Six power transistors on a ring-shaped driver board must give their heat to the 1 mm aluminium cover behind them. Seen from the joint's axis, they stand in three pairs on a 49 mm circle, each pair within 19° of 46°, 88° or 130°, with their bodies between the 43 and 55 mm circles. Their tops lie 1.8 mm under the cover, give or take the soldering. Within a 62 mm circle the cover is closed only where y is more than 10 mm; below that line a window leaves the board's sockets open, and nothing may hang into it. The cover comes off for service. Yearly need: 9,000.

Six soldered parts never stand equally high, so the filler has to be soft. I use a 2 mm silicone pad: in the 1.8 mm gap it is squeezed by a tenth, which keeps it in touch with every transistor without pressing hard on the board. Such sheet is commonly sold to within a tenth of its thickness, which could use up the whole squeeze, so it must be ordered at no less than 2 mm.

Its shape follows the heat source. It is part of a ring from 43 to 55 mm across, 6 mm wide, just over the transistors' bodies. One straight cut at y = 10 mm ends it at the edge of the cover's window. A second at x = −21 mm would save a little sheet, as it crosses the 49 mm circle where the last pair ends: 24.5 × cos 149° = −21. Outside that circle it would cut too much away: the last transistor's room reaches x = 27.5 × cos 149° = −23.6 mm, so its outer corner would be left bare by up to 2.6 mm. The ring therefore runs on to y = 10 mm at both ends.

All edges are plain lines and arcs, so a steel-rule die cuts it from sheet. It is bonded to the cover and comes away with it, which leaves the board free for service.

The part in CadQuery (millimetres):

```python
"""Large gap pad. Lies on the six transistors.

z = 0 is the joint's output face: the cover's inner face lies at z = -59, and the transistors on its +z side."""

import cadquery as cq

outside = 84
gear_end = 27
bridge = 49
bridge_wide = 6
cover_edge = 10
STATOR_LONG = 20
REAR_COVER = 1
GAP_PAD = 2  # squeezed by a tenth between the bridge and the rear cover

stator_front = gear_end + 2
wall_front = stator_front + STATOR_LONG + 0.5
wall_back = wall_front + 1.5
rim = wall_back + 8
long = rim + REAR_COVER

# both ends lie at the window's edge
window = (
    cq.Workplane("XY", origin=(0, cover_edge, -long))
    .box(2 * outside, outside - cover_edge, long, centered=(True, False, False))
)

result = (
    cq.Workplane("XY", origin=(0, 0, -rim))
    .circle((bridge + bridge_wide) / 2)
    .circle((bridge - bridge_wide) / 2)
    .extrude(GAP_PAD)
    .intersect(window)
)
```
